This closes the back of a pump's motor housing and presses the motor's core forward so that it doesn't hum. It's on the dry side, but the coils run hot. 500,000 a year, fitted by one straight push.

Datum: shaft axis and the pump's flange face, minus to the rear. The housing ends at -13 with a D outline: 45.8 mm wide, round on top, flat 47.9 mm below the axis. Each side has two channels, 9 mm wide, centred 12 and 29.5 mm below the axis. In each stands a catch 4 mm wide, its locking face at -9, reaching 22.4 mm out.

The core's back is at -30.5, and the coils reach -36.3. Three sponge pads, 14 x 9 mm and 9 mm thick, sit on the core: one 41.6 mm below the axis, and one 15.7 mm to either side. Squeezed to 6.5 mm they push with about 27 N. A can 22.1 mm across passes out through your part.

Hot coils behind a thin wall call for a flame-retardant grade, so I mould it in PP V0, which is also tough enough for snap fits.

The cover is a shell with 1.2 mm walls that carries on the housing's outline. Its floor is at -37 mm, which squeezes the pads from 9 to 6.5 mm and clears the coils by 0.7 mm. A hole with 0.2 mm of play a side centres the cover on the can.

Four loops run forward in the channels. Their windows, 4.6 x 3.5 mm, snap over the catches with about 0.7 mm of overlap and share the pads' 27 N, roughly 7 N each.

The sponge alone would let the core shift in a knock, so ribs beside each pad stop it after 0.8 mm at most, with the play at the catches. Ten slots, 11 x 1.5 mm, let heat out behind the coils.

The model, in CadQuery:

```python
"""Rear cover."""

import math
import cadquery as cq

AXIS_HEIGHT = 48
DRAFT = 0.6
SLOPE = math.tan(math.radians(DRAFT))
FLANGE_T = 2
SNAP_PLAY = 0.2  # behind every catch
BOX_X = 23
CHANNEL_Y = -29.5
CHANNEL_W = 9
CATCHES_Y = (CHANNEL_Y, -12)  # the upper pair, behind the flange
BOX_RIM = -13
CATCH_Z = -9
CATCH_W = 4
CATCH_L = 3
BACK_Z, BACK_T, LOOP_TOP, RIB_T = -38.2, 1.2, -6.3, 1.1  # rear cover
VENTS, VENT_L, VENT_W, VENT_PITCH = 5, 11, 1.5, 4
LOOP_Z, LOOP_W, LOOP_L = CATCH_Z + SNAP_PLAY, CATCH_W + 0.6, CATCH_L + 0.5
YOKE_RIB_L = 5
PAD_L = 14
SHEET, SHEETS, STACK_FRONT, STACK_PLAY = 0.5, 39, -11, 0.6  # the die stacks to height, within half a sheet
LEG_X = 10.25
POLE_RELIEF = 12
STACK = SHEET * SHEETS
STACK_BACK = STACK_FRONT - STACK
COIL_Y = -23.4
CAN_R = 10
CAN_T = 1.1


def level(z):
    return cq.Workplane("XY", origin=(0, 0, z))


def can_r(z):
    """Inside radius of the drafted rotor can."""
    return CAN_R + (z - STACK_BACK) * SLOPE


def box_outline(inset, z, corner=0.6):
    """The D of coil box and rear cover."""
    x, y = BOX_X - inset, inset - AXIS_HEIGHT
    return (
        level(z)
        .moveTo(-x, 0)
        .lineTo(-x, y + corner)
        .tangentArcPoint((corner, -corner))
        .lineTo(x - corner, y)
        .tangentArcPoint((corner, corner))
        .lineTo(x, 0)
        .threePointArc((0, x), (-x, 0))
        .close()
    )


inset, floor = (-FLANGE_T - BOX_RIM) * SLOPE, BACK_Z + BACK_T
cover = (
    box_outline(inset, BOX_RIM, BACK_T + 0.4)
    .extrude(BACK_Z - BOX_RIM, taper=DRAFT)
    .faces("<Z")
    .edges()
    .fillet(BACK_T)
)
cover = cover.cut(box_outline(inset + BACK_T, BOX_RIM).extrude(floor - BOX_RIM, taper=DRAFT))

beside_pad = PAD_L / 2 + 1  # ribs on either side of each pad stop the stator in a knock
rib_h = STACK_BACK - STACK_PLAY - floor
rib_start = CAN_R - 3
pole_ribs = (
    level(floor)
    .rarray(BOX_X + rib_start, 2 * beside_pad, 2, 2)
    .rect(BOX_X - rib_start, RIB_T)
    .extrude(rib_h, taper=DRAFT)
    .intersect(box_outline(0.8, floor).extrude(rib_h))
)
yoke_ribs = (
    level(floor)
    .center(0, 1 - AXIS_HEIGHT + YOKE_RIB_L / 2)
    .pushPoints([(-beside_pad, 0), (beside_pad, 0)])
    .rect(RIB_T, YOKE_RIB_L)
    .extrude(rib_h, taper=DRAFT)
)
cover = cover.union(pole_ribs).union(yoke_ribs)

# vents behind the coils
vents = (
    level(BACK_Z)
    .center(0, COIL_Y)
    .rarray(2 * LEG_X, VENT_PITCH, 2, VENTS)
    .slot2D(VENT_L, VENT_W)
    .extrude(BACK_T)
)
cover = cover.cut(vents)

# pilot on the can, and room for it between the ribs
pilot = level(BACK_Z).circle(can_r(floor) + CAN_T + 0.2).extrude(BACK_T)
relief = cq.Workplane(
    obj=cq.Solid.makeCone(POLE_RELIEF, POLE_RELIEF + 0.2, STACK_BACK - floor, pnt=cq.Vector(0, 0, floor))
)
cover = cover.cut(pilot).cut(relief)

# four loops that snap over the catches
outer, half = BOX_X - inset, CHANNEL_W / 2 - 0.2
loops = (
    level(BOX_RIM)
    .pushPoints([(side * (outer - BACK_T / 2), y) for side in (-1, 1) for y in CATCHES_Y])
    .rect(BACK_T, 2 * half)
    .extrude(LOOP_TOP - BOX_RIM, taper=DRAFT)
)
windows = (
    level(LOOP_Z - LOOP_L)
    .pushPoints([(side * outer, y) for side in (-1, 1) for y in CATCHES_Y])
    .rect(3 * BACK_T, LOOP_W)
    .extrude(LOOP_L)
)
cover = cover.union(loops).cut(windows)

result = cover
```
